The electronics of a small ducted quadcopter need a cover that also carries its 3 g tilting camera, stays on in a 1.5 m fall and lifts off without tools. In mm from the floor under the craft's centre, y to the tail, the frame offers a slot at each side (x = 20 to 22.3, 6.4 long, with a 1 mm bar outside it, underside at z = 17.8), a stand at the nose at z = 19.7, and a 6.4 wide block at the tail with its top at z = 25.6. Windows up to 9.6 wide at y = ±19, open above z = 20.3, must be closed. Four 36 mm air intakes at x, y = ±23 end at z = 25.6 and need free air; plugs below reach z = 27.4. The camera's yoke stands at z = 31.7 on two 3 mm bosses, 3.1 long, at x = ±9, y = 2.3, and a 1.6 mm peg at y = 0.9; its foot is 21.4 wide, from y = -1.8 to 8.3, and two 1.2 mm screws hold it from below. The camera's cable plug, 5.6 x 2.8, passes behind. Yearly need: 100,000.

A 1 mm ABS shell is stiff enough to carry the camera and comes from the mould with a finished surface. The flat deck at z = 31.7 leaves 3.3 mm over the plugs for leads. Conical scallops draw the shell back from each intake as it rises.

Flat wings reach out between the ducts and end in hooks. Each has an 0.8 mm barb that catches under the frame's bar. The catch slopes by only 5 degrees, so it locks by friction until the hook is pressed inward. Two ribs under each wing keep a pulled hook from swinging out of its slot. The barbs lie outside the wing's edge seen from above, so the mould can form them without a side action.

Tongues at nose and tail close the windows. The rear one is forked around the frame's block, which also stops the canopy from going on backwards. Wells in the deck take the yoke's bosses, with screw holes in their floors, and a 6.3 x 3.4 mm slot passes the plug.

CAD program (build123d, mm):

```python
"""Canopy."""

import functools
import math
from build123d import *

UP = (Align.CENTER, Align.CENTER, Align.MIN)
DOWN = (Align.CENTER, Align.CENTER, Align.MAX)
DRAFT = 0.6  # degrees, on deep moulded walls
WALL = 1
SHELL = 1
PLAY = 0.1  # a side, between mouldings
LEAD_IN = 0.6  # on the canopy's tongues and hooks
ARM = 23
CORNERS = {"front left": (-1, -1), "front right": (1, -1), "rear right": (1, 1), "rear left": (-1, 1)}
DUCT_BOTTOM = 17.8
DUCT_TOP = 25.6
SILL_Z = 20.3
BEAM_W = 6.4
SCREW_CLEAR_D = 1.4
CATCH_OUT = 23.3
CANOPY_END, DECK_Z, DECK_Y = 20.2, 31.7, (-1.9, 9.5)
NOSE_Z, BONNET, TAIL_ARCH, TAIL_Z = 26.9, (-9.3, 30.3), (15, 30.5), 27.4
DOME_Z = 22
DOME_ROWS = [(-22, 15, 28.2), (-16, 15.5, 30.2), (-10, 16.1, 32.2), (-4, 16.5, 34.3), (2, 16.6, 35.8), (8, 16.5, 35.9), (15, 15.8, 34), (22, 14.5, 30.5)]  # y, half width, crown
BAND_ROWS = [(-22, 6.4, 26.1), (-17, 6.3, 28.1), (-13, 6.4, 29.3), (-9, 7.4, 30.4), (-5, 8.6, 31.2), (-1, 9.1, 31.7), (4, 9.2, 31.7), (10, 9.2, 31.7), (16, 9.2, 29.5), (22, 9.2, 26.5)]  # y, half width, floor
BAND_FLARE = 0.55
BEVEL_ROWS = [(-22, 4.7, 26.1), (-18, 4.6, 27.7), (-14, 4.9, 29), (-11, 6.1, 29.9), (-8, 9, 30.9), (-6, 12, 32.4)]  # y, half width, top of the nose's bevel
BEVEL_SLOPE = 0.7
SCALLOP_R, SCALLOP_LAND, SCALLOP_LEAN = 17.7, 0.8, {-1: 0.62, 1: 0.12}
WING_TIP, WING_ROOT, WING_W = 22.1, 14, (12.4, 9.8)
HOOK_W, HOOK_T, HOOK_BARB, HOOK_NOSE = 6, 1.2, 0.8, 2
HOOK_SLOPE = 5  # degrees, of the catch: it locks by friction, and lets go when the hook is pressed in
WING_RIB_T, WING_RIB_Z, WING_RIB_X = 0.9, 23.8, (10.8, 14.5)  # two ribs under each wing; their lower edge, and its ramp up to the yoke's well
VISOR_Y, VISOR_W = 18.9, 10.2  # the tongues behind the front and rear windows
VISOR_FOOT = SILL_Z - LEAD_IN
LEAD_SLOT, LEAD_SLOT_Y = (6.3, 3.4), 10.4  # passes the camera's plug
PIVOT_Y = 1.5
PIVOT_Z = 42
PIVOT_H = PIVOT_Z - DECK_Z
BAR_Y = (-2.2, 6.8)
EAR_IN = 8.9
EAR_T = 1.7
EAR_R = 3.2
YOKE_BOSSES = [(-9, 0.8), (9, 0.8)]
YOKE_BOSS_D = 3
YOKE_BOSS_L = 3.1
PEG_AT = (0, -0.6)
PEG_D = 1.6


def lean(height, draft=DRAFT):
    """What the draft takes over a height."""
    return height * math.tan(math.radians(draft))


def outline(plane, points, mirrored=False):
    """A flat polygon on a plane; mirrored: the points give its right half."""
    if mirrored:
        points = [*points, *[(-a, b) for a, b in reversed(points)]]
    return Face(Wire.make_polygon([plane.from_local_coords(p) for p in points]))


def across(y):
    """The upright plane across the craft at y."""
    return Plane.XZ.offset(-y)


def dome(inset):
    with BuildPart() as body:
        for y, half, crown in DOME_ROWS:
            with BuildSketch(across(y)), Locations((0, DOME_Z)):
                Ellipse(half - inset, crown - DOME_Z - inset)
        loft()
    return body.part


def below_deck(inset, bottom):
    """All that lies under the line of bonnet, deck and tail."""
    end = CANOPY_END - inset
    with BuildPart() as body:
        with BuildSketch(Plane.YZ):
            with BuildLine():
                bonnet = ThreePointArc((-end, NOSE_Z - 0.65 * inset), (BONNET[0], BONNET[1] - 1.05 * inset), (DECK_Y[0], DECK_Z - inset))
                tail = ThreePointArc((DECK_Y[1], DECK_Z - inset), (TAIL_ARCH[0], TAIL_ARCH[1] - 1.1 * inset), (end, TAIL_Z - 0.5 * inset))
                Line(bonnet @ 1, tail @ 0)
                Polyline(tail @ 1, (end, bottom), (-end, bottom), bonnet @ 0)
            make_face()
        extrude(amount=ARM, both=True)
    return body.part


def scallops(inset):
    """The four cones that keep the canopy clear of the ducts' intakes."""
    with BuildPart() as cones:
        for sx, sy in CORNERS.values():
            slope, land, top = SCALLOP_LEAN[sy], DUCT_TOP + SCALLOP_LAND, DECK_Z + 2.5
            r = SCALLOP_R + inset
            knee = land - inset * math.tan(math.atan(slope) / 2)
            plane = Plane(origin=(sx * ARM, sy * ARM, 0), x_dir=(sx, sy, 0), z_dir=(sy, -sx, 0))
            revolve(outline(plane, [(0, DOME_Z - 2), (r, DOME_Z - 2), (r, knee), (r + slope * (top - knee), top), (0, top)]), Axis((sx * ARM, sy * ARM, 0), (0, 0, 1)))
    return cones.part


@functools.cache
def canopy_skin():
    """The canopy's outer body: shoulders, sunken band, bevelled nose, scallops and wings."""
    with BuildPart() as band:
        loft([outline(across(y), [(half - 2 * BAND_FLARE, z - 2), (half + 8 * BAND_FLARE, z + 8)], True) for y, half, z in BAND_ROWS])
        add(below_deck(0, DOME_Z - 2), mode=Mode.SUBTRACT)
    with BuildPart() as bevels:
        loft([outline(across(y), [(half - 1, z + BEVEL_SLOPE), (half + 4, z - 4 * BEVEL_SLOPE), (half + 4, z + 2), (half - 1, z + 2)]) for y, half, z in BEVEL_ROWS])
        mirror(about=Plane.YZ)
    with BuildPart() as skin:
        add(dome(0))
        with Locations((0, 0, DUCT_TOP)):
            Box(2 * ARM, 2 * CANOPY_END, ARM, align=UP, mode=Mode.INTERSECT)
        add(band.part, mode=Mode.SUBTRACT)
        add(scallops(0), mode=Mode.SUBTRACT)
        add(bevels.part, mode=Mode.SUBTRACT)
        with BuildSketch(Plane.XY.offset(DUCT_TOP)):
            Polygon((WING_ROOT, -WING_W[0] / 2), (WING_TIP, -WING_W[1] / 2), (WING_TIP, WING_W[1] / 2), (WING_ROOT, WING_W[0] / 2), align=None)
            mirror(about=Plane.YZ)
        extrude(amount=SHELL)
    return skin.part


def wing_ribs(top):
    """The ribs that tie the hooks' flanks to the shoulders, up to a height. They keep a pulled hook from swinging out of its loop."""
    (inner, knee), hook, well = WING_RIB_X, WING_TIP - HOOK_T / 2, DECK_Z - YOKE_BOSS_L - SHELL
    flank, low, high = HOOK_W / 2, lean(WING_RIB_Z - DUCT_TOP), lean(top - DUCT_TOP)
    side = [(hook, WING_RIB_Z), (hook, DECK_Z), (inner - lean(DECK_Z - well), DECK_Z), (inner, well), (knee, WING_RIB_Z)]
    section = [(flank - WING_RIB_T - low, WING_RIB_Z), (flank + low, WING_RIB_Z), (flank + high, top), (flank - WING_RIB_T - high, top)]
    with BuildPart() as ribs:
        extrude(outline(Plane.XZ, side), HOOK_W, both=True)
        extrude(outline(Plane.YZ, section), ARM, both=True, mode=Mode.INTERSECT)
        mirror(about=Plane.XZ)
        mirror(about=Plane.YZ)
    return ribs.part


@functools.cache
def canopy_room():
    """The room under the canopy, with the bosses for the yoke and the wings' ribs left standing."""
    with BuildPart() as room:
        add(dome(SHELL + PLAY))
        add(below_deck(SHELL, DUCT_TOP - 0.3), mode=Mode.INTERSECT)
        add(scallops(SHELL), mode=Mode.SUBTRACT)
        Box(2 * ARM, 2 * (VISOR_Y - SHELL), 4 * ARM, mode=Mode.INTERSECT)
        with Locations([(x, y + PIVOT_Y, DECK_Z - YOKE_BOSS_L - SHELL) for x, y in YOKE_BOSSES]):
            Cylinder(YOKE_BOSS_D / 2 + PLAY + SHELL, YOKE_BOSS_L + SHELL, align=UP, mode=Mode.SUBTRACT)
        add(wing_ribs(DECK_Z), mode=Mode.SUBTRACT)
    return room.part


def canopy_openings():
    """The pocket for the yoke's ears and gussets, wells for its bosses, and the holes for peg, screws and camera lead."""
    with BuildPart() as cut:
        with Locations((0, PIVOT_Y, DECK_Z)):
            with Locations((0, (BAR_Y[1] - EAR_R) / 2)):
                Box(2 * (EAR_IN + EAR_T) + 6 * PLAY, BAR_Y[1] + EAR_R + 6 * PLAY, PIVOT_H, align=UP)
            with Locations(YOKE_BOSSES):
                Cylinder(YOKE_BOSS_D / 2 + PLAY, YOKE_BOSS_L, align=DOWN)
                Cylinder(SCREW_CLEAR_D / 2, YOKE_BOSS_L + 2 * SHELL, align=DOWN)
            with Locations(PEG_AT):
                Cylinder(PEG_D / 2 + PLAY, 2 * SHELL, align=DOWN)
        with BuildSketch(Plane.XY.offset(DECK_Z + 1)), Locations((0, LEAD_SLOT_Y)):
            RectangleRounded(*LEAD_SLOT, 0.6)
        extrude(amount=-4)
    return cut.part


def canopy_hooks():
    """The two hooks under the wings with their ribs, and the tongues under nose and tail; only the rear tongue is forked to pass the frame's block."""
    face, edge, nose = WING_TIP + lean(DUCT_TOP - DUCT_BOTTOM), CATCH_OUT - WALL, DUCT_BOTTOM - HOOK_NOSE
    root, tip = ((x, DUCT_BOTTOM - lean(x - edge, HOOK_SLOPE)) for x in (face, edge + HOOK_BARB))
    flank, slim, fork = HOOK_W / 2 - lean(DUCT_TOP - nose - LEAD_IN), lean(DUCT_TOP - VISOR_FOOT), BEAM_W / 2 + PLAY
    with BuildPart() as tongues:
        side = [(VISOR_Y - SHELL, DUCT_TOP), (VISOR_Y, DUCT_TOP), (VISOR_Y - slim, SILL_Z), (VISOR_Y - slim - LEAD_IN, VISOR_FOOT), (VISOR_Y - SHELL + slim, VISOR_FOOT)]
        extrude(outline(Plane.YZ, side), VISOR_W, both=True)
        extrude(outline(Plane.XZ, [(VISOR_W / 2 - slim, VISOR_FOOT), (VISOR_W / 2, DUCT_TOP)], True), ARM, both=True, mode=Mode.INTERSECT)
        mirror(about=Plane.XZ)
        extrude(outline(across(0), [(fork + LEAD_IN, VISOR_FOOT), (fork + slim, SILL_Z), (fork, DUCT_TOP)], True), ARM, dir=(0, 1, 0), mode=Mode.SUBTRACT)
    with BuildPart() as hooks:
        side = [(WING_TIP - HOOK_T, DUCT_TOP), (WING_TIP, DUCT_TOP), root, tip, (tip[0], tip[1] - 0.3), (face - 0.3, nose), (face - SHELL, nose)]
        extrude(outline(Plane.XZ, side), HOOK_W / 2, both=True)
        extrude(outline(Plane.YZ, [(flank - LEAD_IN, nose), (flank, nose + LEAD_IN), (HOOK_W / 2, DUCT_TOP)], True), 2 * ARM, both=True, mode=Mode.INTERSECT)
        mirror(about=Plane.YZ)
        add(wing_ribs(DUCT_TOP))
        add(tongues.part)
    return hooks.part


with BuildPart() as canopy:
    add(canopy_skin())
    add(canopy_room(), mode=Mode.SUBTRACT)
    add(canopy_openings(), mode=Mode.SUBTRACT)
    add(canopy_hooks())

result = canopy.part
```
